At the end of each arm of a quadcopter, a small base joins a welded propeller guard to the arm's flat underside. The arm is a 20 mm square tube with two M3 screws on its centreline; take the inner screw as datum, with the outer one 13.5 mm further out and the arm's tip at 22.5 mm. Two steel struts of 6 mm tube lie along the arm's sides, 13.6 mm from the centreline, and are welded to the base's upper face; they begin 9.5 mm inboard of the datum and bend away from about 19 mm beyond it. The guard may be pressed down with 30 N at a point 43 mm out and 180 mm to one side. Forty are needed a year, for dry outdoor use.

The side load is what sizes this plate. A force of 30 N at 180 mm is a twist of 5.4 N·m, which pulls one strut down with 5,400/27.2 + 15 = 214 N. The plate bends about its screw line: 214 × 13.6 = 2.9 N·m over 22 mm of net length. At 2.66 mm thick that is 111 MPa. Sheet of 1.5 mm would see about 350 MPa, too close to the 355 MPa yield.

The struts are steel and welded on, so the plate is S355 too, laser cut. It is 29 mm long, to give the straight part of each strut its full seat, and 32 mm wide, so the tubes lie almost wholly on it.

The two 3.4 mm holes are drilled in a jig after welding, because the weld pulls a plate this small out of place. Corners are rounded to 2 mm.

CAD program (FreeCAD, mm):

```python
"""Guard plate. x runs outward along the arm from the plate's inner edge, so the inner screw, the datum, is at x = 9.5.
The upper face, which takes the arm and the struts, is at z = 2.66. The constants from 422 to 451 are distances from the quadcopter's centre."""

import FreeCAD as App
import Part
from FreeCAD import Vector

CLEAR_M3 = 3.4
OUTER_ROW = 431.5
GUARD_SCREWS = (OUTER_ROW, 445)
STRUT_FROM = 422
GUARD_PLATE_TO, GUARD_PLATE_W, GUARD_PLATE_T, GUARD_PLATE_CORNER = 451, 32, 2.66, 2

plate = Part.makeBox(GUARD_PLATE_TO - STRUT_FROM, GUARD_PLATE_W, GUARD_PLATE_T, Vector(0, -GUARD_PLATE_W / 2, 0))
corners = [e for e in plate.Edges if e.BoundBox.ZLength > GUARD_PLATE_T / 2]
plate = plate.makeFillet(GUARD_PLATE_CORNER, corners)
for x in GUARD_SCREWS:
    plate = plate.cut(Part.makeCylinder(CLEAR_M3 / 2, GUARD_PLATE_T + 2, Vector(x - STRUT_FROM, 0, -1)))

result = plate
Part.show(result)
```
